- Joins a crate gripper to a robot's tool flange. Datum: the flange's axis.
- Above: flange to ISO 9409-1-125-6-M10, 196 mm outside diameter, 10 mm dowel on the 125 mm circle at +x, midway between two screws, hose passage of 63 mm.
- Below: the gripper's frame of 60 mm square aluminium tubes, all tops level. Two run lengthwise at x = ±245, two crosswise at y = ±185. Each has four M8 rivet nuts in its top: the lengthwise ones at y = ±45 and ±135, the crosswise ones at x = ±50 and ±150. Frame and flange may be up to 25 mm apart.
- Two distributor blocks, 200 x 46 mm, hang under it at y = ±127, each held at x = ±90.
- Load: 180 kg at 1.5 g, and 650 N m of tilt when the arm swings.
- It may weigh 10 kg. The gripper must come off and go back in the same place.
- 500 a year.

The flange's screws sit on a 125 mm circle, but the tubes are up to 245 mm out. A stiff plate must bridge that, so I take 20 mm 6061-T6, 530 x 430 mm, which reaches all four tubes.

A seat 196.1 mm wide and 3 mm deep centres the flange by its rim, and a reamed dowel hole sets the angle, so the gripper returns to its place. Six holes pass the M10 screws. At 650 N m the worst one sees about 2 × 650 / (6 × 0.0625) = 3.5 kN. Its share of the weight, 180 × 9.81 × 1.5 / 6 = 0.4 kN, comes on top, so it carries 3.9 kN.

Sixteen holes of 9 mm spread the load over the tubes, four on each.

Solid, the plate would weigh 12.3 kg. From below I mill two pockets of 104 x 298 mm between the tubes and four of 84 x 44 mm near the corners, all 16 mm deep. That takes off 3.3 kg and leaves a 4 mm skin; the thick middle, which carries the flange, stays whole. The result is about 8.5 kg.

Four M6 threads underneath hold the distributor blocks. Outline and bore are laser-cut before milling.

The model, in FreeCAD:

```python
"""Adapter plate."""

import math

import FreeCAD as App
import Part
from FreeCAD import Vector

PITCH = {3: 0.5, 4: 0.7, 5: 0.8, 6: 1, 8: 1.25, 10: 1.5, 12: 1.75, 16: 2, 20: 2.5, 24: 3}
CLEARANCE = {3: 3.4, 4: 4.5, 5: 5.5, 6: 6.6, 8: 9, 10: 11, 12: 13.5, 16: 17.5, 20: 22, 24: 25}
LEAD_IN = 1
STOCK = 3  # the cutting solids of seats and pockets reach 1 further than this out of the metal
FLANGE_D = 196
TOOL_RING = (6, 125, 10)  # count, circle, screw
TOOL_DOWEL = 10
TOOL_BORE = 63
FRAME_WIDTH = 550
FRAME_TUBE = (60, 60, 3)
ADAPTER, ADAPTER_SEAT, ADAPTER_POCKET = (530, 430, 20), 3, (157, 104, 298, 16)  # a pocket's place and size
CORNER_POCKET = (212, 184, 84, 44)
FRAME_X = (FRAME_WIDTH - FRAME_TUBE[0]) / 2
MIDDLE_BAR_Y = 185
ADAPTER_BOLTS_X, ADAPTER_BOLTS_Y = (-150, -50, 50, 150), (-135, -45, 45, 135)
DISTRIBUTOR_Y = 127
DISTRIBUTOR_SCREWS = (-90, 90)


def polar(radius, angle):
    return radius * math.cos(math.radians(angle)), radius * math.sin(math.radians(angle))


def circle_of(count, circle):
    return [polar(circle / 2, (k + 0.5) * 360 / count) for k in range(count)]


def revolved(points):
    corners = [Vector(r, 0, z) for r, z in points]
    face = Part.Face(Part.makePolygon(corners + corners[:1]))
    return face.revolve(Vector(0, 0, 0), Vector(0, 0, 1), 360)


def block(x, y, width, depth, z0, z1, radius):
    box = Part.makeBox(width, depth, z1 - z0, Vector(x - width / 2, y - depth / 2, z0))
    return box.makeFillet(radius, [e for e in box.Edges if e.BoundBox.ZLength > 1])


def through(places, d):
    return [Part.makeCylinder(d / 2, ADAPTER[2] + 2, Vector(x, y, -1)) for x, y in places]


def tapped(places, thread, length):
    """Tapped holes from the underside."""
    pitch = PITCH[thread]
    r = (thread - pitch) / 2
    depth = length + 2 * pitch
    hole = revolved([(0, -0.5), (thread / 2, -0.5), (thread / 2, length), (r, length), (r, depth), (0, depth + 0.6 * r)])
    return [hole.translated(Vector(x, y, 0)) for x, y in places]


ADAPTER_BOLTS = [(side * FRAME_X, y) for side in (1, -1) for y in ADAPTER_BOLTS_Y] + [(x, side * MIDDLE_BAR_Y) for side in (1, -1) for x in ADAPTER_BOLTS_X]


def make_adapter_plate():
    width, length, thickness = ADAPTER
    plate = block(0, 0, width, length, 0, thickness, 6)
    plate = plate.cut(through([(0, 0)], TOOL_BORE)[0])

    # flange seat
    r = (FLANGE_D + 0.1) / 2
    seat = revolved([
        (0, -ADAPTER_SEAT), (r, -ADAPTER_SEAT), (r, -LEAD_IN),
        (r + LEAD_IN + 0.5, 0.5), (r + LEAD_IN + 0.5, STOCK + 1), (0, STOCK + 1),
    ])
    plate = plate.cut(seat.translated(Vector(0, 0, thickness)))

    # pockets in the underside
    x, pocket_width, pocket_length, depth = ADAPTER_POCKET
    for side in (1, -1):
        plate = plate.cut(block(side * x, 0, pocket_width, pocket_length, -STOCK - 1, depth, 16))

    # corner pockets
    x, y, pocket_width, pocket_length = CORNER_POCKET
    for sx in (1, -1):
        for sy in (1, -1):
            plate = plate.cut(block(sx * x, sy * y, pocket_width, pocket_length, -STOCK - 1, depth, 9))

    count, circle, screw = TOOL_RING
    holes = through(ADAPTER_BOLTS, CLEARANCE[8])  # fixture
    holes += through(circle_of(count, circle), CLEARANCE[screw])  # tool screws
    holes += through([(circle / 2, 0)], TOOL_DOWEL)  # dowel
    holes += tapped([(x, side * DISTRIBUTOR_Y) for side in (1, -1) for x in DISTRIBUTOR_SCREWS], 6, 15)  # distributors
    return plate.cut(holes)


result = make_adapter_plate()
Part.show(result)
```
